Design the bearing that guides a chromed rod, 35 mm f7, where it leaves an electric cylinder on a hired-out motion platform. It sits in an aluminium end cap, in a 41 mm bore, 20 mm deep, that ends in a shoulder with a 36 mm hole. The rod slides 150 mm at up to 250 mm/s, eight hours a day. When someone leans on the platform with the rod fully out, it presses sideways on this bearing with up to 2.1 kN. A wiper outside keeps dirt off, and grease is put in at assembly. Yearly need: 450.

The rod is far out when the side load is highest, so the bearing must take edge pressure and keep its play small. Phosphor bronze does both on a chromed rod, and at this size it is a simple turned ring with a 3 mm wall.

It uses the full 20 mm of the seat. Less the groove and chamfers, 16 mm of length bears: 2,100 / (35 × 16) = 3.8 MPa on average.

The outside is 41.06 mm, a press fit of 0.06 mm that needs no other fixing. I allow 0.025 mm for the bore closing in the press, so it is turned to 35.06 mm and leaves about 0.06 mm of play on the rod. A groove 3 mm wide and about 1 mm deep at mid-length holds grease. Chamfers of 0.5 mm at all four edges lead the bush into the cap and the rod into the bush.

The model, in CadQuery:

```python
"""Rod bush."""

import cadquery as cq

LEAD_IN = 0.5
PRESS = 0.06
BUSH_D, BUSH_BORE, BUSH_L, BUSH_GROOVE = 41, 35.06, 20, (37, 3)  # pressing closes the bore by 0.025, which leaves 0.06 on the chromed rod


def plain_ring(outside, bore, height):
    """A ring with a lead-in at both ends of its outside."""
    return (
        cq.Workplane("XY")
        .circle(outside / 2)
        .extrude(height)
        .edges("%CIRCLE")
        .chamfer(LEAD_IN)
        .cut(cq.Workplane("XY").circle(bore / 2).extrude(height))
    )


bush = (
    plain_ring(BUSH_D + PRESS, BUSH_BORE, BUSH_L)
    .edges(cq.selectors.RadiusNthSelector(0))
    .chamfer(LEAD_IN)
)

# holds grease
groove = (
    cq.Workplane("XY", origin=(0, 0, BUSH_L / 2))
    .circle(BUSH_GROOVE[0] / 2)
    .extrude(BUSH_GROOVE[1] / 2, both=True)
)

result = bush.cut(groove)
```
